A sensing unit is lifted from the seabed by a hinged handle, and this part holds one of the handle's two pivot bosses above the unit's flange. The boss is a stainless cylinder 30 mm in diameter and 16 mm long. Its axis is level and radial, 26.5 mm above the flange, and it spans 183 to 199 mm from the unit's centre. The handle pulls on the pivot 173 mm from that centre. A cover ring of 208 mm inside radius is lowered round the whole group. One pivot may have to take the full 500 N of an ROV's pull, in any direction. Everything stays in seawater, out of reach of anodes. 24 are needed a year.

This is a cradle cut by laser from 8 mm 316, the metal of the boss it is welded to. The plate stands across the pivot axis, at the middle of the boss's length, so 4 mm of boss stays free on each side for the weld. Bare 316 pits in seawater without anodes, soonest in crevices. So the welds run unbroken round the foot and round the arc, and close both gaps, and plate, boss and flange are then painted. Where the paint is scratched through, the steel can still pit, so the paint is checked and mended each time the unit comes up.

The cradle's arc embraces 120° of the boss from below, which locates it for welding and leaves its upper part open. Under the boss 11.5 mm of plate remains.

The plate is weakest across its thickness. At the foot, 60 mm wide, a pull along the pivot axis gives 500 × 26.5/(60 × 8²/6) = 21 MPa. An upward pull acts 18 mm inward of the plate's middle and gives 500 × 18/(60 × 8²/6) + 500/(60 × 8) = 15 MPa. The worst pull slants up and outward and gives √(21² + 15²) = 26 MPa, where 316 yields at about 200 MPa. The sides taper from that foot to 38 mm at the top. The foot's outer corners lie 197 mm from the unit's centre, so the cover ring passes with about 10 mm to spare.

The part in CadQuery (millimetres):

```python
"""Pivot stand. The origin lies on the boss's axis, in the plate's inner face, 187 mm from the unit's centre; y points up, z outward."""

import cadquery as cq

GAP = 0.05  # the arc's diameter exceeds the boss's by this
GRIP_D = 19
COWL_RING_T = 6
FLANGE_T = 8
LIP_T = 8
LIP_Z = FLANGE_T + COWL_RING_T + 3  # the lip that holds the cover ring down stands 3 above it; four coats of paint take 1.4 of that
BLOCK_HEAD = LIP_Z + LIP_T
BOSS_D = 30
STAND_T = 8
STAND_W = 60
HANDLE_Z = BLOCK_HEAD + GRIP_D / 2


def mirrored(points):
    """An outline from its half on the side of +x."""
    return [*points, *[(-x, y) for x, y in reversed(points)]]


height = HANDLE_Z - FLANGE_T
boss = cq.Workplane("XY").circle(BOSS_D / 2 + GAP / 2).extrude(STAND_T)
stand = (
    cq.Workplane("XY")
    .polyline(mirrored([(STAND_W / 2, -height), (BOSS_D / 2 + 4, -BOSS_D / 4)]))
    .close()
    .extrude(STAND_T)
    .cut(boss)
)

result = stand
```
